- Closes the chassis tub of a robotic mower against rain; 40,000 a year.
- Datum: ground under the rear axle; y aft, z up, mm.
- Tub: rim at z 134, opening 144 x 350, narrowing to 44 at the nose; a foam cord runs 5 outside the opening.
- Height cam at y -103: a stem, 14 mm thick at z 150 and narrowing upward by 0.6° a side, rises through the deck and hangs by a clip at z 182.7, with about 7 N on it. It turns 144° each way in steps of 72°. The knob above has notches at radius 21.5 for a sprung 6 mm ball, and an inner lug to stop against.
- Under it the cutter's parts rise to z 171, within radius 37.
- Battery dock behind the cam, from y -59.5 to 84; pack 0.7 kg.
- Two 15 x 20 rubber posts at (±88, 44) carry the rear of the body (two more on the tub carry its front), which may move 4 aft and 2 sideways or forward.
- Four sensor boards hang at z 126. Leads need holes of 16, 9, 9 and 8.2. A 19 mm vent membrane is welded over a hole of 10.

The cutter needs room up to z 171 while the rim lies at 134. A flat lid would have to sit high everywhere, so I use a 2.5 mm plate with a turret only over the cutter. The turret is 83 mm across at its foot and leans 2° for the mould. It is moulded in glass-filled polypropylene, which stays stiff in the damp.

The cam's stem runs in a sleeve 32 mm long with 0.25 mm of play all round, and an O-ring recess at its foot keeps water out. Beside the sleeve stand a well for the spring and ball, and a curved stop for the knob's lug.

A 3 mm kerb round the turret's rear half sheds rain forward, away from the battery. Walls round the rear posts stop the body, and each well has a drain.

A lip 4 mm deep centres the deck in the tub. Thirteen screws outside the cord hold it down. Sensor boards and dock screw into blind bosses under the plate, so none of those holes goes through.

The part in CadQuery (millimetres):

```python
"""Deck."""

import math
import cadquery as cq


def slope(degrees):
    return math.tan(math.radians(degrees))


def pairs(*spots):
    """Each place and its mirror image in x."""
    return [(side * x, *rest) for x, *rest in spots for side in (1, -1)]


def whole(half):
    """A symmetric outline from its half at +x."""
    return [*half, *((-x, *rest) for x, *rest in reversed(half) if x)]


def rect(x0, x1, y0, y1, r=0):
    return [(x0, y0, r), (x1, y0, r), (x1, y1, r), (x0, y1, r)]


WALL = 2.5  # of most mouldings
GAP = 0.3  # between mouldings that meet or slide
COVE, ROOT = WALL / 2, 0.8  # radii inside the corners between walls, and at the roots of ribs and bosses
SPINDLE_Y = -103  # knob, cam and blade spindle
CASTER_Y = -250
BUMP_AFT = 4
BUMP_SIDE = 2
BUMP_AT = (0, -213)
TAIL_MAGNETS = pairs((65, 24))
KNOB_Z = 186.3
KNOB_TOP = 211.5
CLICK = 72
DETENT_R = 21.5
DETENT_Z = 191
STEM_D = 14
STEM_Z = 150
CAM_GROOVE = (12, 182.7, 1.35)  # root, start and width for the DIN 6799 clip by which the cam hangs in the deck
RIM_Z = 134
TUB = whole([(22, -272, 18), (22, -226, 12), (72, -196, 16), (72, 78, 14)])  # the inside, at the rim
RIM_WIDE = 10.2
DECK_Z, TURRET_Z = RIM_Z + WALL, 176.5
DECK_SCREWS = [(0, -283.4), *pairs((58, -218.4), (84, -176), (84, -110), (84, -42), (84, 62), (39, 89))]
POST_D, POST_H = 15, 20
REAR_POSTS = pairs((88, 44))
HALL_PITCH = 7
TAIL_SENSORS, HALL_Z = pairs((61, TAIL_MAGNETS[0][1])), 126
GROMMETS = [(36, -172), (-28, -47), (-52, 68)]  # for the leads of keypad, battery and key
CAMERA_SOCKET_AT, SOCKET_THREAD = (-36, -172), 8
GROMMET_HOLES = (16, 9, 9)
VENT_AT = (56, 68)
DOCK_SCREWS = [(0, y) for y in (-10, 26, 62)]
SMALL = (2.3, 6.2, 3.4)
LARGE = (2.8, 7.4, 4)
PIN_DRAFT = 0.65
PILOT, BOSS, CLEAR = range(3)


def outline(corners, grow, z):
    """A wire at height z from counterclockwise corners (x, y, radius), with its edges moved outward by grow."""
    points = [cq.Vector(x, y, z) for x, y, _ in corners]
    bends = []
    for k, (_, _, r) in enumerate(corners):
        into = (points[k] - points[k - 1]).normalized()
        out = (points[(k + 1) % len(points)] - points[k]).normalized()
        turn = math.atan2(into.cross(out).z, into.dot(out))
        tip = points[k] + (into + out).cross(cq.Vector(0, 0, 1)) * (grow / (1 + into.dot(out)))
        if r:
            r += grow * math.copysign(1, turn)
        run = r * abs(math.tan(turn / 2))
        middle = tip + (out - into).normalized() * (r / math.cos(turn / 2) - r)
        bends.append((r, tip - into * run, middle, tip + out * run))
    edges = []
    for (r, start, middle, end), (_, following, _, _) in zip(bends, bends[1:] + bends[:1]):
        if r:
            edges.append(cq.Edge.makeThreePointArc(start, middle, end))
        if (following - end).Length > 1e-6:
            edges.append(cq.Edge.makeLine(end, following))
    return cq.Wire.assembleEdges(edges)


def pad(corners, z0, z1, draft=1.0, grow=0):
    """An extrusion that narrows by its draft from z0 to z1."""
    wires = [outline(corners, grow, z0), outline(corners, grow - abs(z1 - z0) * slope(draft), z1)]
    return cq.Workplane(obj=cq.Solid.makeLoft(wires, True))


def peg(at, d, z0, z1, draft=1.0):
    """A round boss or hole that narrows by its draft from z0 to z1."""
    height = abs(z1 - z0)
    cone = cq.Solid.makeCone(
        d / 2, d / 2 - height * slope(draft), height, cq.Vector(at[0], at[1], z0), cq.Vector(0, 0, math.copysign(1, z1 - z0))
    )
    return cq.Workplane(obj=cone)


def drill(spots, d, z0, z1):
    """Straight round holes from z0 up to z1."""
    return cq.Workplane("XY", origin=(0, 0, z0)).pushPoints(spots).circle(d / 2).extrude(z1 - z0)


def feet(part, z, up=1):
    """The edges at which walls, ribs and bosses stand on the level face at this height; with up=-1 they hang from it."""
    return (
        part.faces()
        .filter(lambda f: (f.Center().z - z) * up > 0.01)
        .edges()
        .filter(lambda e: abs(e.Center().z - z) < 0.001)
    )


def footed(solid, z, r, up=1):
    """The solid with a fillet round its foot, on a thin sole that lies within the wall at this height; with up=-1 it hangs from that wall."""
    box = solid.val().BoundingBox()
    sole = cq.Workplane("XY", origin=(box.center.x, box.center.y, z - up * 0.15)).box(
        box.xlen + 2 * (r + 0.3), box.ylen + 2 * (r + 0.3), 0.3
    )
    return feet(solid.union(sole), z, up).fillet(r)


def sector(r0, r1, a0, a1, z0, z1):
    return (
        cq.Workplane("XZ")
        .polyline([(r0, z0), (r1, z0), (r1 - 0.2, z1), (r0 + 0.2, z1)])
        .close()
        .revolve(a1 - a0, (0, 0, 0), (0, 1, 0))
        .rotate((0, 0, 0), (0, 0, 1), a0)
    )


def knob_lug(low):
    """The rib inside the knob that meets the deck's stop."""
    return pad(rect(-1.2, 1.2, -DETENT_R + 1, -14), KNOB_TOP - WALL, low, 0.6)


def stroke(at, d):
    """The room in which something of this diameter moves with the body."""
    r = d / 2 + BUMP_SIDE
    return rect(at[0] - r, at[0] + r, at[1] - r, at[1] + d / 2 + BUMP_AFT, r)


turret, ball, roof = (0, SPINDLE_Y), (0, SPINDLE_Y - DETENT_R), TURRET_Z - WALL
# lift, both tail sensors, bump
hall_bosses = [(x, y + dy) for x, y in [(0, CASTER_Y), *TAIL_SENSORS] for dy in (HALL_PITCH, -HALL_PITCH)]
hall_bosses += [(BUMP_AT[0] + dx, BUMP_AT[1]) for dx in (HALL_PITCH, -HALL_PITCH)]
(x, y), turn = REAR_POSTS[0], 2 * CLICK

deck = pad(TUB, RIM_Z, DECK_Z, 1, RIM_WIDE)
for at in DECK_SCREWS:
    deck = deck.union(peg(at, LARGE[BOSS] + 0.4, RIM_Z, DECK_Z))
skirt = pad(TUB, RIM_Z, RIM_Z - 4, 2, -0.4).cut(pad(TUB, RIM_Z - 4, RIM_Z, 2, -2.1))
deck = feet(deck.union(skirt), RIM_Z, -1).fillet(ROOT)

# A well round each rear post stops the body; a hole drains it
well_top = DECK_Z + POST_H + 1
well = pad(rect(78, x + 4, y - 11, y + 13), RIM_Z, DECK_Z).union(pad(stroke((x, y), POST_D), RIM_Z, well_top, 0.6, 2.4))
room = pad(stroke((x, y), POST_D), well_top, DECK_Z, 0.6).faces("<Z").edges().fillet(COVE)
deck = deck.union(well).union(well.mirror("YZ"))
deck = deck.cut(room).cut(room.mirror("YZ"))
deck = deck.cut(drill(pairs((x + 3, y + 9)), 2.5, RIM_Z, DECK_Z + COVE))

# The turret over the cutter; its kerb sheds rain forward, away from the battery
deck = deck.union(footed(peg(turret, 83, DECK_Z, TURRET_Z, 2), DECK_Z, COVE))
deck = deck.union(sector(38, 40, 0, 180, TURRET_Z, TURRET_Z + 3).translate((0, SPINDLE_Y, 0)))
rib = footed(pad(rect(39, 70, -0.9, 0.9), DECK_Z, DECK_Z + 3, 0.6), DECK_Z, ROOT)
for a in (0, 180, 220, 270, 320):
    deck = deck.union(rib.rotate((0, 0, 0), (0, 0, 1), a).translate((0, SPINDLE_Y, 0)))
deck = deck.cut(peg(turret, 78.2, RIM_Z, roof, 2).faces(">Z").edges().fillet(COVE))

# The cam's bearing, the detent's well and the knob's stop
deck = deck.union(footed(peg(turret, 19.6, roof, STEM_Z + GAP, 0.6), roof, COVE, -1))
deck = deck.union(footed(peg(turret, 19.4, TURRET_Z, CAM_GROOVE[1], 0.6), TURRET_Z, COVE))
deck = deck.union(footed(peg(ball, 10.8, TURRET_Z, DETENT_Z - 0.7), TURRET_Z, COVE))
stop = sector(15, 17.6, turn - 90, 270 - turn, TURRET_Z, DETENT_Z + 5)
for a in (turn, -turn):
    stop = stop.cut(knob_lug(TURRET_Z).rotate((0, 0, 0), (0, 0, 1), a))
deck = deck.union(stop.translate((0, SPINDLE_Y, 0)))

for at in hall_bosses:
    deck = deck.union(footed(peg(at, SMALL[BOSS] + 0.3, RIM_Z, HALL_Z), RIM_Z, ROOT, -1))
for at in DOCK_SCREWS:
    deck = deck.union(footed(peg(at, LARGE[BOSS] + 0.3, RIM_Z, RIM_Z - 10.5), RIM_Z, ROOT, -1))

deck = deck.cut(peg(turret, STEM_D + 0.5, STEM_Z, KNOB_Z, 0.6))
deck = deck.cut(drill([turret], STEM_D + 2.4, STEM_Z, STEM_Z + 2.3))
deck = deck.cut(peg(ball, 6.5, DETENT_Z, TURRET_Z, 0.6))

holes = [
    (DECK_SCREWS, LARGE[CLEAR]),
    (REAR_POSTS, 5.5),
    ([VENT_AT], 10),
    ([CAMERA_SOCKET_AT], SOCKET_THREAD + 0.2),
    *(([at], d) for at, d in zip(GROMMETS, GROMMET_HOLES)),
]
for spots, d in holes:
    deck = deck.cut(drill(spots, d, RIM_Z, DECK_Z))
for at in hall_bosses:
    deck = deck.cut(peg(at, SMALL[PILOT], HALL_Z, RIM_Z + 0.8, PIN_DRAFT))
for at in DOCK_SCREWS:
    deck = deck.cut(peg(at, LARGE[PILOT], DECK_Z, RIM_Z - 8.8, PIN_DRAFT))

result = deck
```
